The cover over a mower's drive motors needs a support at each front corner, standing on the chassis rail.

Positions are from the M6 rail bolt, on the rail's top face.

- The rail's top is 40 mm wide. The bolt is 22 mm from its outer edge and screws into a nut under the rail.
- A gap in the rail's top, filled by a gearbox, starts 21 mm behind the bolt.
- The cover's underside is 114 mm up. Its M5 screw comes from above, 35 mm behind the bolt, and cannot be reached from below.
- The cover's front flange hangs down 16 mm from its top. The flange's inner face is 15 mm behind the bolt.
- A bundle of cables is tied to the support.
- Hands and cables touch it. A push on the cover brings 50 N fore or aft at its top.
- 600 a year are needed.

The rail bolt has to be ahead of the gap, and the cover screw lies behind the gap's front edge. A Z does this with two folds: foot forward, upright, and top flange backward.

It is 3 mm S235, 34 mm wide, so it stays on the rail's top. With 50 N at the top, the upright sees 50 x 0.111 = 5.6 N m. Over a section modulus of 51 mm³ that is 109 MPa, about half of yield.

The upright stands 16 to 19 mm behind the bolt. It is 2 mm ahead of the gap in the rail, and 1 mm behind the cover's flange. The foot has a 6.6 mm hole. The top flange has a 6.4 mm hole for a pressed-in M5 nut, because nobody can hold a loose one there.

The blank is laser cut. After folding the stay is tumbled, so its edges don't cut hands or cable sheaths.

CAD program (CadQuery, mm):

```python
"""Cover stay. x points forward and z up, both from the mower's own zero: the rail bolt is at x = -137, and the rail's top at z = 360. y = 0 is the stay's middle."""

import cadquery as cq

SIDES = (-1, 1)  # right, left
THIN = 2
SHEET = 3
CLEAR = {3: 3.4, 4: 4.5, 5: 5.5, 6: 6.6, 8: 9, 10: 11}  # clearance holes
CLINCH = {4: (5.4, 7.9, 2), 5: (6.4, 8.7, 2), 6: (8.7, 11, 4)}  # self-clinching nuts: shank, body, height
RAIL_Z = 360
TOP_Z = 476
STAY_X = -156
STAY_Y = 288
STAY_W = 34
STAY_BOLT_X = -137
BRACKET_Y = 260
COVER_SCREWS = [(x, s * y) for x, y in ((-172, STAY_Y), (-348, BRACKET_Y)) for s in SIDES]

under = TOP_Z - THIN
foot_x = STAY_BOLT_X + 12
tip_x = COVER_SCREWS[0][0] - 12

# The folded section, with an inside bend radius of one sheet thickness
stay = (
    cq.Workplane("XZ")
    .moveTo(foot_x, RAIL_Z + SHEET)
    .lineTo(STAY_X + 2 * SHEET, RAIL_Z + SHEET)
    .tangentArcPoint((STAY_X + SHEET, RAIL_Z + 2 * SHEET), relative=False)
    .lineTo(STAY_X + SHEET, under - 2 * SHEET)
    .tangentArcPoint((STAY_X - SHEET, under), relative=False)
    .lineTo(tip_x, under)
    .lineTo(tip_x, under - SHEET)
    .lineTo(STAY_X - SHEET, under - SHEET)
    .tangentArcPoint((STAY_X, under - 2 * SHEET), relative=False)
    .lineTo(STAY_X, RAIL_Z + 2 * SHEET)
    .tangentArcPoint((STAY_X + 2 * SHEET, RAIL_Z), relative=False)
    .lineTo(foot_x, RAIL_Z)
    .close()
    .extrude(STAY_W / 2, both=True)
)

# Rail bolt in the foot, clinch nut in the top flange
stay = stay.faces("<Z").workplane(origin=(STAY_BOLT_X, 0, RAIL_Z)).hole(CLEAR[6], SHEET)
stay = stay.faces(">Z").workplane(origin=(COVER_SCREWS[0][0], 0, under)).hole(CLINCH[5][0], SHEET)

result = stay
```
